This fitting joins the tail boom of a small unmanned aeroplane to its foam fin. Taking the boom's rear end on its axis as datum, the boom is a carbon tube, 20 mm outside and 18 mm inside, with a notch 3.2 mm wide and 5.5 mm long in the right side of its end. The fin's foam is a left and a right half, which are glued together round this fitting. It has a 23.2 mm bore round the boom from 67 mm ahead of the datum up to it, widened to 35 mm between 46 and 25 mm ahead and again for 71 mm behind the datum, and starts with a 38 mm round face. An 8 mm fin spar leans 17° aft; its axis meets the boom's 17 mm ahead of the datum, and its foot stands 13 mm up that axis. Round the foot the foam leaves an 11.6 mm hole, which ends 28 mm up the same axis. A tail skid's upright shank, 3 × 17.6 mm, enters the boom from behind, and three thin leads come out beside it. Side load on the fin reaches 15 N, 110 mm above the boom. Quantity: 100 a year, for outdoor use.

One piece has to hold a tube, a leaning spar and a flat shank in line, and only 100 are needed, so I print it in ASA, standing on its front collar.

The sleeve is 23 mm outside and bored 20.2 mm, which leaves a 1.4 mm wall and a glue line. It grips the boom over 104 mm. The fin's side load twists it with 15 N × 110 mm = 1.65 N·m; over that bonded length the glue sees about 0.03 MPa.

A 3 mm key in the boom's notch sets the fin upright while the glue cures. A shoulder 2 mm thick stops the tube. Its 17 mm opening passes the leads, and shallow notches in its rim locate the skid's shank.

An 11.4 mm boss rises at 17° and takes the spar's foot in an 8.2 mm hole.

At the front the sleeve swells into a hollow collar, 36 mm across with a 1.2 mm skin, which fairs the thin boom into the fin's round face.

The part in FreeCAD (millimetres):

```python
"""Fin socket. Glued onto the boom. Z runs aft from the collar's front, and Y down."""

import math
import FreeCAD as App
import Part
from FreeCAD import Vector

PLAY = 0.1  # glue line round the boom, the spar and the skid's shank
LEAD_IN = 0.5  # chamfer on tube ends and bores
BOOM_D = 20
BOOM_BORE = 18
BOOM_REAR = 972
BOOM_KEY = (3, 5)
BOOM_SHOULDER = 2
COLLAR_Y, COLLAR_D, FAIRING_Y, SOCKET_D = 868, 36, 905, 23
FIN_SPAR_Y, FIN_SPAR_RAKE, FIN_SPAR, FIN_SPAR_FROM = 955, 17, (8, 6, 222), 13
SKID_T = 3
SKID_TONGUE = (20, 17.6)  # the skid's shank reaches into the boom: long, high


def sin(angle):
    return math.sin(math.radians(angle))


def cos(angle):
    return math.cos(math.radians(angle))


def block(xs, ys, zs):
    """A box between pairs of limits."""
    (x0, x1), (y0, y1), (z0, z1) = sorted(xs), sorted(ys), sorted(zs)
    return Part.makeBox(x1 - x0, y1 - y0, z1 - z0, Vector(x0, y0, z0))


def about(middle, size):
    return middle - size / 2, middle + size / 2


def pin(d, start, end):
    """A cylinder between two points."""
    run = end - start
    return Part.makeCylinder(d / 2, run.Length, start, run)


def lead_in(d, mouth, inward, size=LEAD_IN):
    """The chamfer at the mouth of a bore."""
    return Part.makeCone(d / 2 + size, d / 2 - size, 2 * size, mouth, inward)


FIN_SPAR_AXIS = Vector(0, -cos(FIN_SPAR_RAKE), sin(FIN_SPAR_RAKE))
SPAR_BOSS_D = 11.4
SPAR_BOSS_TO = 28


def spun(profile):
    """A body about Z, from radii and heights."""
    points = [Vector(x, 0, z) for x, z in profile]
    face = Part.Face(Part.makePolygon(points + points[:1]))
    return face.revolve(Vector(0, 0, 0), Vector(0, 0, 1), 360)


def boom_seat(depth):
    """The bore for one end of the boom, along Z from its mouth: a lead-in, a key, and a shoulder round the leads' way."""
    seat = Part.makeCylinder(BOOM_D / 2 + PLAY, depth)
    seat = seat.cut(block((-BOOM_D, 0), about(0, BOOM_KEY[0]), (depth - BOOM_KEY[1], depth)))
    seat = seat.fuse(Part.makeCylinder(BOOM_BORE / 2 - LEAD_IN, depth + BOOM_SHOULDER))
    seat = seat.fuse(lead_in(BOOM_D + 2 * PLAY, Vector(0, 0, 0), Vector(0, 0, 1)))
    return seat.removeSplitter()


r, collar, depth = COLLAR_D / 2, FAIRING_Y - COLLAR_Y, BOOM_REAR - COLLAR_Y
spar, long = Vector(0, 0, FIN_SPAR_Y - COLLAR_Y), depth + BOOM_SHOULDER
socket = spun([(0, 0), (r - 6, 0), (r - 2, 5), (r, 12), (r, collar), (r - 1.2, collar), (r - 1.2, 12), (r - 3.2, 5.6), (SOCKET_D / 2, 5.6), (SOCKET_D / 2, long), (0, long)])
socket = socket.fuse(pin(SPAR_BOSS_D, spar, spar + FIN_SPAR_AXIS * SPAR_BOSS_TO)).removeSplitter()
socket = socket.cut(pin(FIN_SPAR[0] + 2 * PLAY, spar + FIN_SPAR_AXIS * FIN_SPAR_FROM, spar + FIN_SPAR_AXIS * 50))
socket = socket.cut(boom_seat(depth))
socket = socket.cut(block(about(0, SKID_T + 2 * PLAY), about(0, SKID_TONGUE[1] + 2 * PLAY), (depth, long)))

result = socket.removeSplitter()
Part.show(result)
```
